- Job: tie together the upper edges of six radial ribs at the middle of a drone's hub, and carry the middle of the battery deck.
- Datum: the hub's vertical axis.
- Ribs: 0.8 mm thick, every 60°, starting at radius 13 mm. Each has an upward tab from radius 15 to 21 mm, 0.7 mm high.
- The deck rests 0.8 mm above the ribs' shoulders. It may put its whole 20 N here.
- Battery straps pass under the deck from radius 26 mm outward; stay inside that.
- The hull carries most of the arms' bending. This part keeps the ribs' edges from shifting.
- Joined permanently to ribs of 5052 aluminium, inside a closed, dry hull.
- 300 a year.

The 0.8 mm between the ribs' shoulders and the deck sets the thickness, and the ribs' alloy sets the material: 5052-H32 sheet, which welds to them. A flat ring cut by laser needs no tool at 300 a year.

Six radial slots, 6.2 × 1.0 mm, take the 6 × 0.8 mm tabs with 0.2 mm of play, so all six ribs go in together and the ring spaces them for welding. The tabs are 0.7 mm high and stay 0.1 mm below the top face, so the deck lies on the ring and not on the tabs.

The outer radius is 23 mm. That leaves 1.9 mm of metal beyond the slots and 3 mm to the straps. The bore is 18 mm across, which leaves a band 5.9 mm wide inside the slots to join the six ribs.

The model, in build123d:

```python
"""Rib crown."""

import functools
from build123d import *

ARMS = 6
FRAME_T = 0.8
TAB_PLAY = 0.2
CROWN_R, CROWN_TAB = (9, 23), (15, 21)


@functools.cache
def make_crown():
    """It ties the six ribs' upper edges together, and bears the middle of the deck."""
    with BuildPart() as crown:
        with BuildSketch():
            Circle(CROWN_R[1])
            Circle(CROWN_R[0], mode=Mode.SUBTRACT)
            with PolarLocations(sum(CROWN_TAB) / 2, ARMS):
                Rectangle(CROWN_TAB[1] - CROWN_TAB[0] + TAB_PLAY, FRAME_T + TAB_PLAY, mode=Mode.SUBTRACT)
        extrude(amount=FRAME_T)
    return crown.part


result = make_crown()
```
